- Guides the front edge of a grinder's two-leaf folding lid. One stands at each side, under the sloping stainless hood.
- Datum: the axis of the lid's guide pin with the lid shut; distances run up the slope.
- The bronze pin is 6 mm in diameter and runs in a straight line. With the lid folded open by 168° it has travelled 402.16 mm, and must be stopped there. The shut lid has its own stop.
- The hood's underside lies 11 mm above the pin's line. Sideways there is room from the lid's opening, 280.5 mm from the machine's middle, to the cheek at 298.5. The pin reaches out to 288.
- On the left, a lock's case begins 17.5 mm below the pin's line.
- The lid weighs about 3 kg and is moved by hand.
- Splashes of water and silicon slurry.
- 120 a year.

The pin needs a straight path with a definite end, and a slot in a flat bar gives both. The bar is laser-cut from 6 mm stainless 304 and passivated. Its straight upper edge lies against the hood's underside, where it is welded.

The slot is 6.2 wide for the 6 mm pin. Its rear end stops the pin at 402.16, so the slot itself holds the open lid at 168°. At the front it runs 1.1 past the pin's shut position, so the lid closes on its own stop and not on the track.

The bar is 23 high and ends 12 below the pin's line, 5.5 above the lock. Under the slot a strip 8.9 high is held only at its ends, 409 apart. With the whole lid, 30 N, on one pin at mid-span, it bends by 30 × 409³ / (192 × 200,000 × 352) = 0.15 mm, less than the pin's play.

CAD program (CadQuery, mm):

```python
"""Lid track."""

import math
import cadquery as cq

SHEET = 1.5  # thickness of the hood, whose underside the bar meets
LID_MID_S = 245
REAR_PIN, MID_PIN, GUIDE_PIN = (486, 3), (LID_MID_S, -12.5), (20, -12.5)  # distance up the slope from the hood's front edge, and height over the hood's upper face
FOLD = 168  # the open lid lies past centre
TRACK_T = 6
PIN_D = 6
TRACK_EDGE = 12


def guide_travel(fold):
    """How far the guide pins have run up their tracks when the lid is folded by this angle."""
    reach, a = MID_PIN[0] - GUIDE_PIN[0], math.radians(fold)
    pin = (MID_PIN[0] - reach * math.cos(a), MID_PIN[1] - reach * math.sin(a))
    return REAR_PIN[0] - GUIDE_PIN[0] - math.sqrt(math.dist(pin, REAR_PIN) ** 2 - (REAR_PIN[1] - GUIDE_PIN[1]) ** 2)


start, end, top = -1, round(guide_travel(FOLD) - 0.1, 2), -GUIDE_PIN[1] - SHEET

slot = (
    cq.Workplane("YZ")
    .center((start + end) / 2, 0)
    .slot2D(end - start + PIN_D + 0.2, PIN_D + 0.2)
    .extrude(TRACK_T, both=True)
)

track = (
    cq.Workplane("YZ")
    .moveTo(1 - TRACK_EDGE, -TRACK_EDGE)
    .lineTo(end + TRACK_EDGE, -TRACK_EDGE)
    .lineTo(end + TRACK_EDGE, top)
    .lineTo(1 - TRACK_EDGE, top)
    .close()
    .extrude(TRACK_T / 2, both=True)
    .edges("|X")
    .fillet(2)
    .cut(slot)
)

result = track
```
